Tray in which a drone's power distribution board is potted. The board carries up to 61 V and several hundred amperes at the peak, in an aircraft that is hosed down daily.

Datum: the frame plate's top face under the board's centre, y toward the tail.
- Board: 168 x 62 x 2 mm, with soldered joints up to 1.5 mm long underneath; those of the battery leads fill 6 mm holes at y −21.
- Resin, poured in as a liquid, must cover the board's top by at least 8 mm.
- Four battery leads, 8 mm in diameter, lie on the board at x ±60 and ±76 and leave toward −y.
- Four M4 screws enter threaded posts in the plate at x ±93, y ±10.
- Sealed sockets rise from the board and must stay reachable from above.
- Room: 204 x 74 mm.
- 200 a year.

Live joints lie close to the floor, so the tray must insulate, which rules out sheet metal. At 200 a year a mould is hard to justify, and PA12 printed from powder gives pocket, lugs and lead holes in one step.

The pocket is 170 by 64 mm, 1 mm larger than the board all round, so resin can run down the edges and fill underneath. A 6 mm square rest in each corner holds the board 2 mm above the 2 mm floor, which is deep enough for the soldered joints. The board has 1 mm of play, and the corners of 8 mm rests would come within 0.2 mm of the outer battery leads' holes, so a joint could land on a rest and tilt the board. The 6 mm rests clear these holes by over 1.4 mm even with the board fully shifted.

The walls are 2 mm thick and reach z 16. The board's top is at z 6, so resin poured to 14.5 covers it by 8.5 mm with 1.5 mm of freeboard.

Four 8.2 mm holes in the −y wall fit closely round the leads, but the 0.1 mm left all round still lets liquid resin seep out, so a bead of sealant must close each hole before the pour. Their lower edges lie level with the board, so the leads run in straight.

A 4 mm flange, 198 by 32 mm, carries the 4.5 mm screw holes outside the pocket, so no screw passes through the resin.

The model, in FreeCAD:

```python
"""Power tray."""

import FreeCAD as App
import Part
from FreeCAD import Vector

PACK_X = 68
PACK_LEAD = 8
POWER_SIZE = (168, 62)
POWER_T = 2
POWER_SCREW = (93, 10)
POT_WALL = 2
POT_GAP = 1
POT_H = 16
POT_REST = 6  # clears the outer battery leads' joints, wherever the board lies in its play
POWER_Z = 4
PACK_LEAD_D = 8
PACK_PAD_Y = -21
SIDES = (1, -1)


def corners(x, y):
    return [(x, y), (-x, y), (-x, -y), (x, -y)]


def rounded_box(x, y, h, r, z=0):
    """A box centred on the z axis, with its upright edges rounded."""
    box = Part.makeBox(x, y, h, Vector(-x / 2, -y / 2, z))
    return box.makeFillet(r, [e for e in box.Edges if e.BoundBox.ZLength > h / 2])


PACK_LEADS = [s * PACK_X + pole * PACK_LEAD for s in SIDES for pole in (-1, 1)]  # plus is the lead at the lower x of each battery's two
POWER_TOP, POT_ROOM = POWER_Z + POWER_T, [v + 2 * POT_GAP for v in POWER_SIZE]


def pot_room():
    """The inside of the power tray, with a rest for the board in each corner."""
    room = rounded_box(*POT_ROOM, POT_H, 1, POT_WALL)
    rests = [
        Part.makeBox(2 * POT_REST, 2 * POT_REST, POWER_Z, Vector(x - POT_REST, y - POT_REST, 0))
        for x, y in corners(POT_ROOM[0] / 2, POT_ROOM[1] / 2)
    ]
    return room.cut(rests)


def pack_lead_ways():
    z = POWER_TOP + PACK_LEAD_D / 2
    length = PACK_PAD_Y + 6 + POWER_SIZE[1]
    return [
        Part.makeCylinder((PACK_LEAD_D + 0.2) / 2, length, Vector(x, -POWER_SIZE[1], z), Vector(0, 1, 0))
        for x in PACK_LEADS
    ]


tray = rounded_box(*(v + 2 * POT_WALL for v in POT_ROOM), POT_H, POT_WALL + 1)
flange = rounded_box(2 * POWER_SCREW[0] + 12, 2 * POWER_SCREW[1] + 12, POWER_Z, 5)
flange = flange.cut([Part.makeCylinder(2.25, POWER_Z, Vector(x, y, 0)) for x, y in corners(*POWER_SCREW)])
tray = tray.fuse(flange).removeSplitter()
tray = tray.cut(pot_room())
tray = tray.cut(pack_lead_ways())

result = tray.removeSplitter()
Part.show(result)
```
